- Carries one motor of a quadcopter. Datum: craft centre, x outward along the arm, y toward the side brace, mm.
- The arm stands 46.9° from the craft's long axis. Four roots meet at the centre, mirrored from corner to corner.
- It is gripped between two plates; M3 screws pass at (46.7, 0) and (21.6, -0.7).
- Brace: two M3 screws at (148.5, 14.5) and (161.5, 14.5).
- Motor at (237, 0): base 33 diameter, four M3 on a 19 circle at 45°, and a 5.7 screw head that dips below its base in the middle.
- Three leads run along the top under cable ties; a leg 17 wide is tied below, with ties at x 126, 177.5 and 181.5.
- Thrust up to 43 N upward, torque 0.9 N m.
- The maker has no carbon-fibre sheet.
- 48,000 a year.

Thrust bends the arm most at its root bolt: 43 N × 190 mm = 8.2 N m. I take 7 mm sheet, 20 mm wide. Less the 3.2 mm hole, the modulus is 137 mm³ and the stress 60 MPa.

Without carbon the sheet is phenolic laminate, drilled and routed. It bears the stress, but at 9 GPa the motor rises about 19 mm at full thrust. That is too soft for steady flight; 60 GPa carbon to the same outline would rise 3 mm, and should replace it.

The piece is flat with plain through holes, so turning it over gives the opposite hand, and one outline serves all corners. The root is mitred to butt against both neighbours, with 0.1 mm of play. A lug reaches out to 19.5 mm for the brace's screws and keeps them clear of the leads. Beyond it the arm narrows to 17 mm, the leg's own width, so the outer ties pull straight. The motor sits on a 36 mm pad with an 8 mm centre hole for the screw head.

The part in CadQuery (millimetres):

```python
"""Arm. The four roots are mitred and butt against each other; two of the arms lie turned over."""

import math
import cadquery as cq

MOTOR_X, MOTOR_Y = 162, 173
REACH = math.hypot(MOTOR_X, MOTOR_Y)
ARM_ANGLE = math.degrees(math.atan2(MOTOR_Y, MOTOR_X))
CORNERS = [(1, -1), (-1, -1), (-1, 1), (1, 1)]
ARM_T = 7
M3_HOLE = 3.2
ROOT_BOLT_R, STACK_PITCH = 46.7, 30.5
STACK = [(i * STACK_PITCH / 2, j * STACK_PITCH / 2) for i, j in CORNERS]
ARM_W, NECK_W, PAD_D, PAD_HOLE, MOTOR_PCD = 20, 17, 36, 8, 19
LUG_HOLES, LUG_Y, LUG_EDGE = (148.5, 161.5), 14.5, 19.5
LUG = [(174, NECK_W / 2, 3), (166, LUG_EDGE, 4), (144, LUG_EDGE, 4), (136, ARM_W / 2, 3)]


def turned(x, y, degrees):
    a = math.radians(degrees)
    return x * math.cos(a) - y * math.sin(a), x * math.sin(a) + y * math.cos(a)


def rounded(corners, thickness):
    """A plate below XY with an outline through (x, y, radius) corners."""
    plate = cq.Workplane("XY").polyline([c[:2] for c in corners]).close().extrude(-thickness)
    for x, y, radius in corners:
        if radius:
            corner = cq.selectors.NearestToPointSelector((x, y, -thickness / 2))
            plate = plate.edges("|Z").edges(corner).fillet(radius)
    return plate


half, neck, pad, slope = ARM_W / 2, NECK_W / 2, PAD_D / 2, math.tan(math.radians(ARM_ANGLE))
flare, play = REACH - 26, 0.1

arm = rounded([(play, 0, 3), (play + half / slope, -half, 2), (LUG[-1][0], -half, 0), (LUG[0][0], -neck, 0), (flare, -neck, 15),
               (REACH - 3, -pad + 2, 0), (REACH - 3, pad - 2, 0), (flare, neck, 15), *LUG, (play + half * slope, half, 2)], ARM_T)
arm = arm.union(cq.Workplane("XY", origin=(REACH, 0, 0)).circle(pad).extrude(-ARM_T))
arm = arm.edges("|Z").filter(lambda e: REACH - 16 < e.Center().x < REACH - 6).fillet(12)

bolt_holes = (
    cq.Workplane("XY")
    .pushPoints([(ROOT_BOLT_R, 0), turned(*STACK[3], -ARM_ANGLE), *[(x, LUG_Y) for x in LUG_HOLES]])
    .circle(M3_HOLE / 2)
    .extrude(-ARM_T)
)
# motor face: four M3 on a 19 mm circle
motor_holes = (
    cq.Workplane("XY", origin=(REACH, 0, 0))
    .circle(PAD_HOLE / 2)
    .polarArray(MOTOR_PCD / 2, 45, 360, 4)
    .circle(M3_HOLE / 2)
    .extrude(-ARM_T)
)

result = arm.cut(bolt_holes).cut(motor_holes)
```
